Each side of our robot's collision bar is held forward by a tension spring. I need the fixed post for the spring's lower end.

The post stands square on the outer face of a 4.76 mm steel cheek plate, in a 9.2 mm hole. From that face, the spring's centre line is 27.1 mm out, and it runs parallel to the plate. The spring is 14 mm in diameter, of 1.6 mm wire, with a plain hook. It pulls 33 N at rest and 63 N with the bar pushed fully back. The hook must not slide along the post or come off when the bar snaps back.

It sits in the nose, in splashed manure and washing water. Two per robot, 600 a year.

The spring fixes only the height of its hook, so this is a plain turned post of 12.7 mm stainless steel 304 bar.

A groove 4.2 mm wide, centred 27.1 mm above the plate, holds the 1.6 mm hook in line. It goes down to 9 mm diameter. Beyond it a head nearly 4 mm thick keeps the hook from jumping off.

The foot is a 9 mm spigot, 4 mm long. It centres the post in its hole and ends 0.76 mm short of the plate's far face, which leaves room for a weld. At full pull the bending there is 63 N x 27.1 mm = 1.7 N m. Even the 9 mm section alone would see only 24 MPa, so the bar could be thinner; 12.7 mm gives the groove its shoulders.

Both ends have a 0.5 mm chamfer.

CAD program (CadQuery, mm):

```python
"""Trip anchor."""

import cadquery as cq

LEAD_IN = 0.5
CHEEK_X = 288.9
POST_D = 12.7
POST_SPIGOT = 9
POST_SPIGOT_L = 4
POST_HEAD = 6
HOOK_H = 18
HOOK_GROOVE = 4.2
HINGE_X = 298


def spring_post(height):
    """A pin with a groove for a spring's hook at that height."""
    return (
        cq.Workplane("XY", origin=(0, 0, -POST_SPIGOT_L))
        .circle(POST_SPIGOT / 2)
        .extrude(POST_SPIGOT_L)
        .faces(">Z")
        .workplane()
        .circle(POST_D / 2)
        .extrude(height - HOOK_GROOVE / 2)
        .faces(">Z")
        .workplane()
        .circle(POST_SPIGOT / 2)
        .extrude(HOOK_GROOVE)
        .faces(">Z")
        .workplane()
        .circle(POST_D / 2)
        .extrude(POST_HEAD - HOOK_GROOVE / 2)
        .faces("<Z or >Z")
        .edges()
        .chamfer(LEAD_IN)
    )


result = spring_post(HINGE_X + HOOK_H - CHEEK_X)
```
